We need the piece that holds a rover's wheel axle on the outside of its body wall. Measure along the axle from the wall's outer face, outward positive, in mm.

The wall has a 60.4 hole. Behind it a motor adapter offers a 60 bore from -5 inward and six M6 threads on a 77 circle. Two M4 button heads stand on the wall, on a 78 circle at 30 and 210 degrees. A 55 coupling turns from -6.5 inward.

The axle carries two 6004 bearings (20 x 42 x 12), at -3 to 9 and 32 to 44, then a 25 collar up to the wheel hub at 56. The hub has a skirt of 50 bore reaching back to 46.5.

The wheel puts up to 608 N on the axle at 64, and 430 N sideways at 150 radius. Sand lies outside; a 25 x 40 x 7 lip seal and a 62 x 2 O-ring are in stock. Twenty a year.

With both wheel loads at once, the outer bearing carries (608 x 61 + 430 x 150)/35 = 2,900 N. Aluminium bar takes that easily, so this is turned from 6061 and drilled on the mill.

Both bearings share one 42 mm bore, open from the inside. It is cut in the same chucking as the pilot, so the axle runs true to the motor adapter. A shoulder at 44 mm and a circlip hold the outer bearing. The inner one floats, so heat can't load the pair against each other.

The 59.96 mm pilot reaches to -10 mm, 5 mm into the adapter. A 57 mm recess in its end clears the turning coupling.

The flange is 90 x 8 mm, with two 8.5 mm holes over the M4 heads. Its O-ring groove is 1.5 mm deep and squeezes the 2 mm cord by a quarter. The 48 mm nose holds the lip seal and leaves 1 mm all round under the hub's skirt.

The model, in OpenSCAD:

```openscad
// Bearing housing. Both bearings sit in one bore: the outer between shoulder and circlip, the inner free to float.

$fn = 180;
eps = 0.01;

CLEAR_M6 = 6.6;  // clearance hole
LEAD_IN = 0.5;  // chamfer on bores, spigots and shaft ends
PILOT_D = 60;
PILOT_L = 10;
PILOT_PLAY = 0.04;
PILOT_RECESS = [57, 4.5];  // the coupling's hub turns in it
// two screws keep the gearmotor on the wall without its bearing unit, whose flange clears their heads
KEEPER_CIRCLE = 78;
KEEPER_WAY = 8.5;
FLANGE_D = 90;
FLANGE_T = 8;
BOLT_CIRCLE = 77;
BEARING_D = 42;
BEARING_W = 12;
OUTER_BEARING = 32;
SHOULDER = OUTER_BEARING + BEARING_W;
SHOULDER_BORE = 36;
HOUSING_END = 55;
HOUSING_D = 50;
HOUSING_NOSE_D = 48;
SEAL_D = 40;
SEAL_W = 7;
BORE_CLIP = [44.5, 1.85];  // DIN 472 for 42: groove diameter, groove width
O_RING_BORE = 62;
O_RING_CORD = 2;
O_GROOVE_W = 2.7;
O_GROOVE_DEPTH = 1.5;
O_GROOVE_R = (O_RING_BORE + O_RING_CORD) / 2;

pilot = PILOT_D - PILOT_PLAY;
seal_floor = HOUSING_END - SEAL_W - 1;
recess = PILOT_RECESS[0];
mouth = PILOT_RECESS[1] - PILOT_L;

module ring(circle, count, start = 0) {
    for (k = [0 : count - 1])
        rotate([0, 0, start + 360 * k / count])
            translate([circle / 2, 0, 0])
                children();
}

// A closed outline of (radius, z), to be revolved about z.
module half_section() {
    polygon([
        [BEARING_D / 2, mouth + LEAD_IN],
        [BEARING_D / 2 + LEAD_IN, mouth],
        [recess / 2, mouth],
        [recess / 2, -PILOT_L],
        [pilot / 2 - LEAD_IN, -PILOT_L],
        [pilot / 2, -PILOT_L + LEAD_IN],
        [pilot / 2, 0],
        [FLANGE_D / 2 - LEAD_IN, 0],
        [FLANGE_D / 2, LEAD_IN],
        [FLANGE_D / 2, FLANGE_T - LEAD_IN],
        [FLANGE_D / 2 - LEAD_IN, FLANGE_T],
        [HOUSING_D / 2, FLANGE_T],
        [HOUSING_D / 2, SHOULDER + 1 - LEAD_IN],
        [HOUSING_D / 2 - LEAD_IN, SHOULDER + 1],
        [HOUSING_NOSE_D / 2, SHOULDER + 1],
        [HOUSING_NOSE_D / 2, HOUSING_END - LEAD_IN],
        [HOUSING_NOSE_D / 2 - LEAD_IN, HOUSING_END],
        [SEAL_D / 2 + LEAD_IN, HOUSING_END],
        [SEAL_D / 2, HOUSING_END - LEAD_IN],
        [SEAL_D / 2, seal_floor],
        [SHOULDER_BORE / 2, seal_floor],
        [SHOULDER_BORE / 2, SHOULDER],
        [BEARING_D / 2, SHOULDER]
    ]);
}

module o_ring_groove() {
    translate([0, 0, -eps])
        linear_extrude(O_GROOVE_DEPTH + eps)
            difference() {
                circle(r = O_GROOVE_R + O_GROOVE_W / 2);
                circle(r = O_GROOVE_R - O_GROOVE_W / 2);
            }
}

module flange_hole(d) {
    translate([0, 0, -eps])
        cylinder(d = d, h = FLANGE_T + 2 * eps);
}

module housing() {
    difference() {
        rotate_extrude() half_section();

        // groove of the circlip
        translate([0, 0, OUTER_BEARING - BORE_CLIP[1]])
            cylinder(d = BORE_CLIP[0], h = BORE_CLIP[1]);

        // groove of the O-ring
        o_ring_groove();

        ring(BOLT_CIRCLE, 6) flange_hole(CLEAR_M6);
        ring(KEEPER_CIRCLE, 2, 30) flange_hole(KEEPER_WAY);
    }
}

housing();
```
